- Closes the bottom of a clear drying cabinet, airtight, and carries a gel tray of about 3 N.
- Datum: cabinet centreline; inner face of the front frame; top of the frames' bottom skirts.
- The frames' inner faces are 338 mm apart. Their skirts are 294 mm wide inside, and cover the first 32 mm and the last 28 mm. Between them the outside is to be flush at 300 mm wide. A rib across the rear frame's inner face, its underside 6.3 mm above the skirts, reaches 5 mm forward over the floor.
- Two clear side walls, 3 mm thick: inner faces 143.5 mm from the centreline, lower edges 7 mm above the skirts. Their height may vary by some tenths.
- The door's sill is 14.5 mm above the skirts; the tray must pass over it.
- Four foot screws, 4.2 mm tapping, come up through open slots 5.5 mm wide in the skirts, at 131.5 mm either side, 15 and 323 mm back, and reach 9.2 mm above them.
- Each foot pushes up with 55 N, or 110 N if the cabinet rocks.
- Indoors, 5 to 40 °C; wiped with water.
- 3,000 a year.

The floor has to seal to two frames and two panes and take four screws without a leak. One ABS injection moulding gives grooves, bosses and deck together.

- The deck is 3 mm thick and 6 mm above the skirts, well below the sill and 0.3 mm under the rear frame's rib. Ribs 1.8 mm thick stiffen it from below.
- Each side wall stands in a groove between two kerbs 8 mm high. The inner kerb sets the wall's face; the groove is 3.5 mm wide, which leaves 0.5 mm for sealant. Its bottom is 1 mm below the wall's edge, so differences in height do no harm. Five gussets back each inner kerb.
- The foot bosses are 8.5 mm across and stand on the skirts. The rim ends 0.5 mm higher, which sets the sealant's thickness there.
- Their 3.4 mm holes are 13.5 mm deep and blind, so the screws end 4.3 mm short and no air passes. Around the slot, about 20 mm² of each boss rests on the skirt: 110 / 20 = 5.5 MPa.

The model, in FreeCAD:

```python
"""Floor. Deck's top at z = 0, 6 mm above the skirts; y = 0 is 169 mm behind the front frame's inner face, +y to the rear."""

import math

import FreeCAD as App
import Part
from FreeCAD import Vector

WIDTH = 300
DEPTH = 380
WALL, RIB, PANE = 3, 1.8, 3
DRAFT = 0.5
BOND = 0.5
FOOT_H = 12
FOOT_X, FOOT_YS = 131.5, (50, 358)
FRAME_D = 35
INSIDE_X = WIDTH / 2 - WALL  # of the frames' skirts
BOX_W = 2 * (INSIDE_X - BOND)  # over the side walls
MERGE = 1  # how far a rib or boss runs into its wall
DOOR_T = 30
DOOR_GAP = 2
FRONT_Y = DOOR_T + DOOR_GAP
BACK_SINK = 4
GROOVE_PLAY = 0.3
BOX_Y0, BOX_Y1 = FRONT_Y + WALL, DEPTH - BACK_SINK - WALL  # between the frames' faces
BOX_D, BOX_Y = BOX_Y1 - BOX_Y0, (BOX_Y0 + BOX_Y1) / 2
FLOOR_Z, KERB_H, GUSSET, GUSSET_PITCH, GUSSETS = 21, 8, 5, 50, 5
FLOOR_RIB_PITCH, FLOOR_RIBS = (72, 56), (3, 5)
FOOT_BOSS_D, FOOT_BOSS_H, FOOT_PILOT, FOOT_PILOT_DEPTH = 8.5, 9.5, 3.4, 13.5
FLOOR_D = BOX_D - 2 * BOND
FEET = [(s * FOOT_X, y) for y in FOOT_YS for s in (-1, 1)]
SLOPE = math.tan(math.radians(DRAFT))


def drafted_box(width, depth, height, x=0, y=0, z=0):
    """Box centred on x, y that narrows from z on; a negative height goes down."""
    w, d, h = width / 2, depth / 2, abs(height)
    t = h * SLOPE
    box = Part.makeWedge(-w, 0, -d, t - d, t - w, w, h, d, d - t, w - t)
    turn = App.Rotation(Vector(1, 0, 0), 90 if height > 0 else -90)
    box.Placement = App.Placement(Vector(x, y, z), turn)
    return box


def drafted_pin(diameter, height, x, y, z=0):
    """Round pin that narrows from z on; a negative height goes down."""
    r, h = diameter / 2, abs(height)
    return Part.makeCone(r, r - h * SLOPE, h, Vector(x, y, z), Vector(0, 0, 1 if height > 0 else -1))


def spread(pitch, count):
    return [(i - (count - 1) / 2) * pitch for i in range(count)]


under = FLOOR_Z - FOOT_H - WALL
feet = [(x, y - BOX_Y) for x, y in FEET]
mid = (FRONT_Y + DEPTH) / 2 - BOX_Y
length = DEPTH - FRONT_Y - 2 * (FRAME_D + GROOVE_PLAY)  # between the frames
inner = BOX_W / 2 - PANE

floor = drafted_box(BOX_W, FLOOR_D, BOND - under)

# The inner kerbs place the side walls, and the outer ones hold their sealant
for width, amount in ((WALL + MERGE, FOOT_H - FLOOR_Z), (WALL, KERB_H)):
    kerbs = [drafted_box(width, length, amount, s * (WIDTH - width) / 2, mid) for s in (-1, 1)]
    floor = floor.multiFuse(kerbs).removeSplitter()
kerbs = [drafted_box(RIB, length, KERB_H, s * (inner - RIB / 2), mid) for s in (-1, 1)]
floor = floor.multiFuse(kerbs).removeSplitter()

x = inner - RIB
gussets = []
for y in spread(GUSSET_PITCH, GUSSETS):
    for s in (-1, 1):
        points = [(x - GUSSET, 0), (x + MERGE, 0), (x + MERGE, GUSSET + MERGE), (x - GUSSET, 0)]
        profile = Part.makePolygon([Vector(s * px, y - RIB / 2, pz) for px, pz in points])
        gussets.append(Part.Face(profile).extrude(Vector(0, RIB, 0)))
floor = floor.multiFuse(gussets).removeSplitter()

# Cored and ribbed from below
core_w, core_d = BOX_W - 2 * WALL, length - 2 * WALL
floor = floor.cut(drafted_box(core_w, BOX_D - 2 * WALL, under, 0, 0, FOOT_H - FLOOR_Z))
floor = floor.cut(drafted_box(2 * (INSIDE_X - GROOVE_PLAY), core_d, under, 0, mid, FOOT_H - FLOOR_Z))
# The draft rounds the corners that stand into the core, from nothing at the core's mouth
for sx in (-1, 1):
    for sy in (-1, 1):
        x, y = sx * core_w / 2, mid + sy * core_d / 2
        corner = Vector(min(x, x - sx * MERGE), min(y, y - sy * MERGE), -under)
        rounding = Part.makeBox(MERGE, MERGE, under - WALL, corner)
        mouth = FLOOR_Z - FOOT_H - under
        cone = Part.makeCone(mouth * SLOPE, under * SLOPE, under - WALL, Vector(x, y, -under))
        floor = floor.cut(rounding.cut(cone))
floor = floor.removeSplitter()

rib_h = WALL + BOND - under
ribs = [drafted_box(RIB, BOX_D - WALL, rib_h, x, 0, -WALL) for x in spread(FLOOR_RIB_PITCH[0], FLOOR_RIBS[0])]
ribs += [drafted_box(BOX_W + MERGE, RIB, rib_h, 0, y, -WALL) for y in spread(FLOOR_RIB_PITCH[1], FLOOR_RIBS[1])]
floor = floor.multiFuse(ribs).removeSplitter()

# Blind bosses for the feet; they stand on the frames, and set the bond line under the rim
bosses = [drafted_pin(FOOT_BOSS_D, h, x, y) for x, y in feet for h in (FOOT_BOSS_H, -under)]
floor = floor.multiFuse(bosses).removeSplitter()
for x, y in feet:
    floor = floor.cut(drafted_pin(FOOT_PILOT, FOOT_PILOT_DEPTH, x, y, -under))

result = floor
Part.show(result)
```
